Cables run inside a gantry's hollow runway beams, whose ends are open. Design the closure that keeps dust and hands out. The beam is square tube, 228.6 mm outside, with a 12.7 mm wall and 22 mm outer corner radii. Its end face has four M5 threads, 12 mm deep. From the middle of the tube they lie at x = ±107.95 and y = ±85 mm.

There is no pressure and no load beyond a knock by hand. The closure must come off for work on the cables. The hall is dry, with metal dust. We fit 160 a year.

A cover without load needs only enough thickness to stay flat. I use 2.66 mm DC01 sheet, laser-cut with its holes in one operation, then painted against rust.

The outline is 228.6 mm square, flush with the beam's sides. Its 14 mm corner radius is smaller than the tube's 22 mm, so the corners are fully covered and still blunt.

The four 5.5 mm holes follow the threads in the tube's wall. Their centres are 6.35 mm from the edge, which leaves 3.6 mm of sheet beside each hole and room for a button head. The sheet lies flat against the wall's whole end face, so it needs no folded rim. Four screws release it.

The part in build123d (millimetres):

```python
"""End cap."""

import math
from functools import cache
from typing import NamedTuple
from build123d import *

PZ = (0, 0, 1)
BOTH = (-1, 1)
TUBE = 228.6
BEAM_WALL = 12.7
COVER_T = 2.66
METRIC = {3: (0.5, 3.4, 5.5, 2.5), 4: (0.7, 4.5, 7, 3), 5: (0.8, 5.5, 8.5, 4), 6: (1, 6.6, 10, 5), 8: (1.25, 9, 13, 6),
          10: (1.5, 11, 16, 8), 12: (1.75, 13.5, 18, 10), 16: (2, 17.5, 24, 14), 30: (2, 32, 46, 0)}


class Holes(NamedTuple):
    """Like holes. way points out of their mouths; they are cut from `over` above the mouth."""
    points: list
    way: tuple
    d: float
    depth: float
    kind: str = "drill"  # drill, tap, ream, bore, or mouth: only the chamfer at a bore's far end
    blind: bool = False
    recess: tuple = ()  # counterbore: diameter, depth
    sink: float = 0  # countersink's diameter
    over: float = 0


def frame(at, way=PZ, along=None):
    return Location(Plane(origin=at, z_dir=way, x_dir=along))


def shifted(points, way, by):
    return [tuple(Vector(p) + Vector(way) * by) for p in points]


def clearance(points, way, m, depth, sunk=0):
    return Holes(points, way, METRIC[m][1], depth, recess=(METRIC[m][2] + 1, sunk) if sunk else ())


def core_d(m):
    return round(m - METRIC[m][0] + 0.01, 1)


def drilled_depth(h):
    """How deep the drill's full diameter goes."""
    return h.depth + (3 * METRIC[h.d][0] if h.kind == "tap" else 2 if h.kind == "ream" else 0) * h.blind


def revolved(outline):
    with BuildPart() as part:
        with BuildSketch(Plane.XZ):
            Polygon(*outline, align=None)
        revolve(axis=Axis.Z)
    return part.part


@cache
def hole_tool(h):
    r, top = h.d / 2, h.over
    mouth = [(r, top)]
    if h.recess:
        mouth = [(h.recess[0] / 2, top), (h.recess[0] / 2, -h.recess[1]), (r, -h.recess[1])]
    elif h.sink:
        mouth = [(h.sink / 2, 0), (r, r - h.sink / 2)]
    floor = [(r, -h.depth), (0, -h.depth)]
    if h.blind and h.kind != "bore":
        tip, deep = {"tap": lambda: core_d(h.d), "ream": lambda: h.d - 0.3, "drill": lambda: h.d}[h.kind]() / 2, drilled_depth(h)
        floor = [(r, -h.depth), *([(tip, -h.depth), (tip, -deep)] if tip < r else []), (0, -deep - tip / math.tan(math.radians(59)))]
    return revolved([(0, top), *mouth, *floor])


def drill(holes):
    """Cuts the holes in the piece that is being built."""
    tools = [frame(p, h.way) * hole_tool(h._replace(points=(), way=())) for h in holes for p in h.points]
    if tools:
        add(tools, mode=Mode.SUBTRACT)


CAP_SCREWS = [(i * (TUBE - BEAM_WALL) / 2, j * 85, 0) for i in BOTH for j in BOTH]
size = (TUBE, TUBE)
t = COVER_T
r = 14
holes = [clearance(shifted(CAP_SCREWS, PZ, COVER_T), PZ, 5, COVER_T)]

with BuildPart() as part:
    with BuildSketch():
        RectangleRounded(*size, r) if r else Rectangle(*size)
    extrude(amount=t)
    drill(holes)

result = part.part
```
